A shaker's top surface carries four ANSI/SLAS plates (127.76 × 85.48 × 14.35 mm, 125 g) on a 2.5 mm circle at up to 1,200 rpm, 2.5 N sideways each, or 4 kg of racks at 400 rpm. It rests on M4 standoffs at (±80, ±75) mm from its centre, comes off with a hand screwdriver for washing, and takes M5 rack screws on 132 × 122 and 72 × 60 mm rectangles and six spring clips, whose M3 screws stand 49 mm apart, in y about (±22, ±66.5) and in x about (±69, 0); each plate, long side in y, must be stopped with its near edges 7.0 mm from the side clips' centre lines and 6.7 mm from the end clips'. A 20 ml spill must leave outside a 200 × 215 mm kerb 3 mm below; reach at most 145 mm forward; 3,000 a year.

Each plate needs two fixed stops opposite its clips, and four bent rims serve all four bays. The clip distances set their inner faces: 2 × (22 + 7.0 + 85.48) = 229 mm apart across, and 2 × (6.7 + 127.76) = 269 mm lengthwise. The rims stand 10 mm above the floor, so a seated plate still shows 4 mm for the fingers.

I laser-cut and bend 3 mm steel DC01, then coat it for washing. That thickness gives the M5 rack threads 3 / 0.8 = 3.75 turns without nuts underneath.

Bending leaves a 1.5 mm inside radius, which would keep a plate's lower edge from lying flat against the rim. It is milled square, and 2.4 mm of steel remains at the bend.

The rims stop 12.5 mm short of each corner. Liquid leaves through these gaps, which lie outside the kerb. But the eight M5 rack holes lie inside it, and left open without racks they would let part of a spill through. So the tray carries eight stainless M5 × 5 set screws, turned in just below the floor to close every hole that no rack screw fills. A nylon patch all round seals their thread and keeps them from shaking loose. They stand out 2.2 mm beneath, less than the 3 mm down to the kerb. The four M4 tray screws sit under the plates, so their holes are countersunk to 9.6 mm and the heads end just below the floor.

The part in OpenSCAD (millimetres):

```openscad
// Tray.

$fn = 96;

EPS = 0.01;

M4_CLEAR = 4.5;

function pair(x, y) = [[-x, y], [x, y]];
function four(x, y) = concat(pair(x, -y), pair(x, y));

TRAY = [235, 275];
TRAY_T = 3;
TRAY_H = 13;
TRAY_BEND = 1.5;
RIM_SHORT = 12.5;
RIM_R = 5;
TRAY_CORNER = 7.5;
TRAY_SCREWS = four(80, 75);
TRAY_SINK = 9.6;  // ISO 7046 M4, its head just under the face
RACK_HOLES = concat(four(66, 61), four(36, 30));  // M5, for tube rack holders; set screws close those not in use
CLIPS = concat(
    [for (p = four(22, 66.5)) [p, 90]],
    [for (p = pair(69, 0)) [p, 0]]
);  // position, turn
BAR_SCREW_X = 24.5;

module rounded_rectangle(size, r) {
    offset(r = r)
        square([size[0] - 2 * r, size[1] - 2 * r], center = true);
}

// One rim of the tray, along y at x = width / 2.
module rim(width, length) {
    outer = TRAY_BEND + TRAY_T;
    intersection() {
        // bent section
        rotate([90, 0, 0])
            linear_extrude(length, center = true)
                translate([0, TRAY_H])
                    difference() {
                        rounded_rectangle([width, 2 * TRAY_H], outer);
                        square([width - 2 * TRAY_T, 2 * (TRAY_H - TRAY_T)], center = true);
                    }
        // side outline, with rounded upper corners
        translate([width / 2 - outer - EPS, 0, 0])
            rotate([90, 0, 90])
                linear_extrude(outer + 2 * EPS)
                    rounded_rectangle([length - 2 * RIM_SHORT, 2 * TRAY_H], RIM_R);
    }
}

module hole(r) {
    translate([0, 0, -EPS])
        cylinder(h = TRAY_T + 2 * EPS, r = r);
}

module countersunk_hole(r, sink_r) {
    hole(r);
    translate([0, 0, TRAY_T - sink_r])
        cylinder(h = sink_r + EPS, r1 = 0, r2 = sink_r + EPS);
}

difference() {
    union() {
        linear_extrude(TRAY_T)
            rounded_rectangle([for (size = TRAY) size - 2 * (TRAY_BEND + TRAY_T)], TRAY_CORNER);
        for (turn = [0, 180]) {
            rotate([0, 0, turn]) rim(TRAY[0], TRAY[1]);
            rotate([0, 0, turn + 90]) rim(TRAY[1], TRAY[0]);
        }
    }
    for (p = TRAY_SCREWS)
        translate(p) countersunk_hole(M4_CLEAR / 2, TRAY_SINK / 2);
    for (p = RACK_HOLES)
        translate(p) hole(5 / 2);
    for (clip = CLIPS, p = pair(BAR_SCREW_X, 0))
        translate(clip[0]) rotate([0, 0, clip[1]]) translate(p) hole(3 / 2);
}
```
